We need a lining for the hollow middle of a geared rotary drive. It turns with the output and keeps the gear grease away from the cables. Take the output face as zero and measure downward. The output has a recess 60 mm across and 8 mm deep. Below it a hollow shaft with a 40 mm bore spins at up to 1,100 rpm. A fixed shaft seal, 38 × 52 × 7 mm, sits from 144.5 to 151.5 mm, and the gear case ends at 164 mm with a 39 mm bore.

In half of the drives 28 cables of 4 mm pass inside, in a bundle 31.5 mm across. They are held at the top by a rubber disc 44.8 mm across and 4 mm thick, which grips them when squeezed to 44 mm, and protected at the bottom by a push-in bush with a 0.5 mm wall and a 36 mm lip. The output turns at up to 28 rpm. Yearly need: 80.

Seal and cables settle the two diameters. The outside is 38 mm for the seal's lip, which leaves 1 mm all round inside the spinning shaft. The bore is 33.5 mm, so 32.5 mm remains inside the bush for the 31.5 mm bundle. That leaves a wall of 2.25 mm.

A head 8 mm high fills the output's 60 mm recess with 0.04 mm of play. It centres the tube, sets its depth and slides home by hand in retaining compound, which also seals it. A pocket 44 mm across and 5 mm deep takes the rubber disc, and a cone below it leads the cables into the bore. At the lower end the outside tapers from 38 to 36 mm over 3 mm, so the seal's lip rides up without being cut.

It is turned from 6061-T6, with light cuts because the wall is thin. Hard anodising gives the seal a surface that wears slowly. A coat of 0.04 mm grows half outward, which adds 0.04 mm to a diameter and would use up the head's play, so the outside is first turned 0.04 mm under the drawn sizes.

CAD program (build123d, mm):

```python
"""Centre tube."""

import math
from collections import namedtuple
from types import SimpleNamespace
from build123d import *

Z = Vector(0, 0, 1)
Thread = namedtuple("Thread", "pitch clear head key")
SLIP = 0.04
LEAD = 0.5  # lead-in chamfer
THREADS = {2.5: Thread(0.45, 2.9, 4.5, 2), 3: Thread(0.5, 3.4, 5.5, 2.5), 4: Thread(0.7, 4.5, 7, 3), 5: Thread(0.8, 5.5, 8.5, 4),
           6: Thread(1, 6.6, 10, 5), 8: Thread(1.25, 9, 13, 6), 10: Thread(1.5, 11, 16, 8), 12: Thread(1.75, 13.5, 18, 10),
           20: Thread(1.5, 20.5, 30, 10)}
PIN_SLOT = 1
CYCLO = SimpleNamespace(flange=294, thick=42, pcd=274, bolt=10, screw=60, count=8, body=256, neck=236, depth=24, rise=90, bore=40, shaft=50,
                        output=220, out_pcd=190, out_bolt=10, out_screw=30, web=15, tube_head=60,
                        recess=3, spigot=5.5, ratio=40, rated=460, peak=1350)
CYCLO_BACK = -CYCLO.rise - CYCLO.depth
CASE_H = 50
CASE_END = CYCLO_BACK - CASE_H
TUBE_SEAL = (38, 52, 7)
WAIST_GRIP_D = 44
WAIST_GRIP_SEAT = 5


def lift(at, z):
    return at * Pos(0, 0, z)


HERE = Location()


def spun(outline, at=HERE):
    """The solid of revolution of a closed outline of (radius, z)."""
    return Solid.revolve(Face(Wire.make_polygon([(r, 0, z) for r, z in outline])), 360, Axis.Z).moved(at * Rot(0, 0, 37))


def prism(outline, z0, z1, at=HERE):
    wire = outline if isinstance(outline, Wire) else Wire.make_polygon(outline)
    return Solid.extrude(Face(wire), Z * (z1 - z0)).moved(lift(at, z0))


def hull(circles, inset=0):
    """The outline that wraps circles (x, y, r), listed anticlockwise."""
    normals = [math.atan2(b[1] - a[1], b[0] - a[0]) - math.acos((a[2] - b[2]) / math.dist(a[:2], b[:2]))
               for a, b in zip(circles, (*circles[1:], circles[0]))]
    arcs = []
    for (x, y, r), start, end in zip(circles, (normals[-1], *normals), normals):
        turns = [start + f * ((end - start) % math.tau) for f in (0, 0.5, 1)]
        arcs.append([(x + (r - inset) * math.cos(t), y + (r - inset) * math.sin(t)) for t in turns])
    return Wire([e for a, b in zip(arcs, (*arcs[1:], arcs[0])) for e in (Edge.make_three_point_arc(*a), Edge.make_line(a[2], b[0]))])


def slot_outline(width):
    return hull([(side * PIN_SLOT / 2, 0, width / 2) for side in (1, -1)])


def pilot_hole(cut):
    """Diameter and full-diameter depth of the drill that goes before a tap or reamer."""
    if cut.kind == "tap":
        pitch = THREADS[cut.d].pitch
        return round(cut.d - pitch, 2), cut.depth + (3.6 if cut.more else 2) * pitch
    return cut.d - 0.2, cut.depth + (2 if cut.more else 1)


def full_depth(cut):
    """How far a tap or reamer goes: past the far side of a through hole."""
    return cut.depth + cut.more * (2 * THREADS[cut.d].pitch if cut.kind == "tap" else 1.2)


def cutter(cut):
    kind, at, d, depth, more = cut
    if kind == "face" and isinstance(d, tuple):
        return prism([(d[0], d[1]), (d[2], d[1]), (d[2], d[3]), (d[0], d[3])], 0, depth, at)
    if kind == "slot":
        return prism(slot_outline(d), -depth, 0.1, at)
    r = d / 2
    if kind == "ring":
        return spun([(more / 2, 0), (r, 0), (r, depth), (more / 2, depth)], at)
    if kind == "face":
        outline = [(r, depth), (r, 0)]
    elif kind == "back":
        outline = [(r, 0), (r, -depth)]
    elif kind == "bore" and more[1]:
        outline = [(r + more[1] + 0.1, 0.1), (r, -more[1]), (r, -depth)]
    elif kind in ("tap", "ream"):
        core, deep = pilot_hole(cut)
        full = full_depth(cut)
        return spun([(0, 0.1), (r, 0.1), (r, -full), (core / 2, -full), (core / 2, -deep), (0, -deep - 0.18 * core)], at)
    else:
        outline = [(r, 0.1), (r, -depth - (0.3 if kind == "drill" else 0))]
    return spun([(0, outline[0][1]), *outline, (0, outline[-1][1])], at)


def machine(cuts):
    add([cutter(cut) for cut in cuts], mode=Mode.SUBTRACT)


Turned = namedtuple("Turned", "outside inside cuts edge", defaults=((), (), 0.3))


def contour(steps, sign, edge):
    """The (radius, z) line of the steps, with the outer corners of straight steps chamfered, but not those of cones; sign is 1 outside and -1 inside."""
    ends = [[v / 2 for v in (d if isinstance(d, tuple) else (d, d))] for d, _, _ in steps]
    line = []
    for k, ((r0, r1), (_, z0, z1)) in enumerate(zip(ends, steps)):
        low = r0 == r1 and (k == 0 or sign * (r0 - ends[k - 1][1]) > edge + 0.1)
        high = r0 == r1 and (k == len(steps) - 1 or sign * (r1 - ends[k + 1][0]) > edge + 0.1)
        line += [(r0 - sign * edge, z0), (r0, z0 + edge)] if low else [(r0, z0)]
        line += [(r1, z1 - edge), (r1 - sign * edge, z1)] if high else [(r1, z1)]
    return [p for p, q in zip(line, [None, *line]) if p != q]


CENTRE_BORE = TUBE_SEAL[0] - 4.5
CENTRE_TUBE = Turned([((TUBE_SEAL[0] - 2, TUBE_SEAL[0]), CASE_END, CASE_END + 3), (TUBE_SEAL[0], CASE_END + 3, -8),
                      (CYCLO.tube_head - SLIP, -8, 0)],
                     [(CENTRE_BORE, CASE_END, -9), ((CENTRE_BORE, CENTRE_BORE + 4), -9, -WAIST_GRIP_SEAT), (WAIST_GRIP_D, -WAIST_GRIP_SEAT, 0)], edge=LEAD)
t = CENTRE_TUBE

inside = contour(t.inside, -1, t.edge) if t.inside else [(0, t.outside[0][1]), (0, t.outside[-1][2])]
with BuildPart() as piece:
    with BuildSketch(Plane.XZ):
        Polygon(*contour(t.outside, 1, t.edge), *inside[::-1], align=None)
    revolve(axis=Axis.Z)
    if t.cuts:
        machine(t.cuts)

result = piece.part
```
